The stereo head tilts on top of the rover's mast, 60° down and 30° up, and this part carries it. Datum: the tilt axis, at the mast's centre.

- Mast top: 54 mm below, with a 28 mm pilot 3 mm high and four M4 threads at ±22 mm across and ±12 mm fore and aft.
- Head: about 1 kg. Its flat underside lies 26 mm from the axis and swings with it. Its two arms start 72 mm either side of the middle, each on a 6 mm shaft.
- One shaft belongs to a gearmotor, 59 mm long behind its face, the other to a potentiometer, 10 mm long. Both sit inboard: 28 mm flange, 10 mm pilot, three M2.5 threads on a 22 mm circle, shaft 32 mm beyond the face. Each shaft also needs a 686 bearing (13 x 5 mm) close to the head's arm.
- A level switch sits on the outer left face: two M2.5, 27.5 and 36.5 mm below the axis.

The motor peaks at 3 N m. Two a year.

Both shafts must lie on one line, so the fork is a single piece of 6061-T6, milled from 40 mm thick plate. Each arm is then rounded and bored from its own side.

The arms are 20 mm thick, from 51 to 71 mm off the middle. That puts the motor's face on the inside and the bearing on the outside, 1 mm from the head's arm, so the head's weight goes into the bearing and not into the gearbox. The 102 mm between the arms holds the motor and the potentiometer with 33 mm left for leads.

The arm tops are rounded to 20 mm about the tilt axis. The head's underside stays 26 mm away at any tilt, so 6 mm always remains.

The base is 20 mm thick with 6.5 mm radii in the inner corners. Its four M4 heads are sunk 5 mm, and its 28 mm bore also lets the cables up. The lower left corner stays square; the right one is cut off by 11 mm.

The model, in FreeCAD:

```python
"""Yoke."""

import math
import FreeCAD as App
import Part
from FreeCAD import Vector

X, Y, Z = Vector(1, 0, 0), Vector(0, 1, 0), Vector(0, 0, 1)
PITCH = {2.5: 0.45, 3: 0.5, 4: 0.7, 5: 0.8, 6: 1.0}  # ISO coarse threads
CLEAR = {2.5: 2.9, 3: 3.4, 4: 4.5, 5: 5.5, 6: 6.6}  # ISO 273 clearance holes
LEAD = 0.5  # lead-in chamfer
TIGHT = 0.01  # under size on a bore that a bearing is pressed into


def sind(a):
    return math.sin(math.radians(a))


def cosd(a):
    return math.cos(math.radians(a))


def polar(r, a, z=0):
    return Vector(r * cosd(a), r * sind(a), z)


def circle_of(d, count, z=0, start=0):
    return [polar(d / 2, start + 360 * k / count, z) for k in range(count)]


def corners_of(x, y, z=0):
    return [Vector(i * x, j * y, z) for i in (1, -1) for j in (1, -1)]


def shifted(spots, by):
    return [s + by for s in spots]


SMALL_PILOT = 10
SMALL_PCD = 22
SMALL_WALL = 20
SMALL_RACE_D, SMALL_RACE_W, SMALL_SINK = 13, 5, 4  # bearing 686
SMALL_SCREWS = circle_of(SMALL_PCD, 3, 0, 0)
MAST_TUBE_TOP = 945
COLLAR_H = 65
COLLAR_PILOT = 28
YOKE_SCREWS = corners_of(22, 12)
TILT_Z, YOKE_X, YOKE_DEPTH, YOKE_BASE, YOKE_CORNER = 1064, 71, 40, 20, 11
YOKE_FOOT = MAST_TUBE_TOP + COLLAR_H - TILT_Z
TILT_SWITCH_AT = 28.5
TILT_SWITCH_SCREWS = [X * -1, X * 8]


def drill(spots, way, d, depth):
    return [Part.makeCylinder(d / 2, depth, s, way) for s in spots]


def funnel(spots, way, mouth, d):
    return [Part.makeCone(mouth / 2, d / 2, (mouth - d) / 2, s, way) for s in spots]


def seat(spot, way, d, depth):
    """A bore with a lead-in."""
    return drill([spot], way, d, depth) + funnel([spot], way, d + 2 * LEAD, d)


def tap(spots, way, m, reach):
    """Blind threads for screws that reach so far in."""
    thread = math.ceil(2 * (reach + 1.5 * PITCH[m]) + 0.2) / 2
    return drill(spots, way, m, thread) + drill(spots, way, m - PITCH[m], thread + 2 * PITCH[m])


def moved(place, spots):
    return [place.multVec(s) for s in spots]


def frame(origin, z, x):
    return App.Placement(origin, App.Rotation(x, z.cross(x), z, "ZXY"))


def small_seat(at):
    """The wall between a small gearmotor, whose frame is at, and the bearing of its shaft."""
    way = at.Rotation.multVec(Z)
    face, outside = moved(at, [Vector(0, 0, 0), Vector(0, 0, SMALL_WALL)])
    return (
        drill([face], way, SMALL_PILOT, SMALL_WALL)
        + seat(outside, way * -1, SMALL_RACE_D - TIGHT, SMALL_RACE_W)
        + drill(moved(at, SMALL_SCREWS), way, CLEAR[2.5], SMALL_WALL)
        + drill(moved(at, shifted(SMALL_SCREWS, Z * SMALL_WALL)), way * -1, 5.2, SMALL_SINK)
    )


def trunnion(side):
    return frame(X * (side * (YOKE_X - SMALL_WALL)), X * side, Z * -1)


def tilt_switch():
    """On the yoke's left arm, under the head arm's hub; x runs down."""
    return frame(Vector(YOKE_X, 0, -TILT_SWITCH_AT), X, Z * -1)


inner, base, r = YOKE_X - SMALL_WALL, YOKE_FOOT + YOKE_BASE, YOKE_DEPTH / 2

corners = [(-YOKE_X + YOKE_CORNER, YOKE_FOOT), (YOKE_X, YOKE_FOOT), (YOKE_X, 0), (inner, 0), (inner, base),
           (-inner, base), (-inner, 0), (-YOKE_X, 0), (-YOKE_X, YOKE_FOOT + YOKE_CORNER)]
points = [Vector(x, -r, z) for x, z in corners]
yoke = Part.Face(Part.makePolygon(points + points[:1])).extrude(Y * YOKE_DEPTH)
roots = [e for e in yoke.Edges
         if abs(abs(e.CenterOfMass.x) - inner) < 1e-3 and abs(e.CenterOfMass.z - base) < 1e-3]
yoke = yoke.makeFillet(6.5, roots)

# round heads of the arms, about the tilt axis
heads = []
for side in (1, -1):
    x = side * inner
    left, top, right = Vector(x, -r, 0), Vector(x, 0, r), Vector(x, r, 0)
    rim = Part.Wire([Part.Arc(left, top, right).toShape(), Part.LineSegment(right, left).toShape()])
    heads.append(Part.Face(rim).extrude(X * (side * SMALL_WALL)))
yoke = yoke.multiFuse(heads).removeSplitter()

holes = small_seat(trunnion(1)) + small_seat(trunnion(-1))
holes += seat(Vector(0, 0, YOKE_FOOT), Z, COLLAR_PILOT, YOKE_BASE)
holes += drill(shifted(YOKE_SCREWS, Z * base), Z * -1, CLEAR[4], YOKE_BASE)
holes += drill(shifted(YOKE_SCREWS, Z * base), Z * -1, 8, 5)
holes += drill([Vector(x, -r, YOKE_FOOT + YOKE_BASE / 2) for x in (-29, 0, 29)], Y, 4.5, 3.5)
holes += tap(moved(tilt_switch(), TILT_SWITCH_SCREWS), X * -1, 2.5, 4)
for hole in holes:
    yoke = yoke.cut(hole)

result = yoke.removeSplitter()
Part.show(result)
```
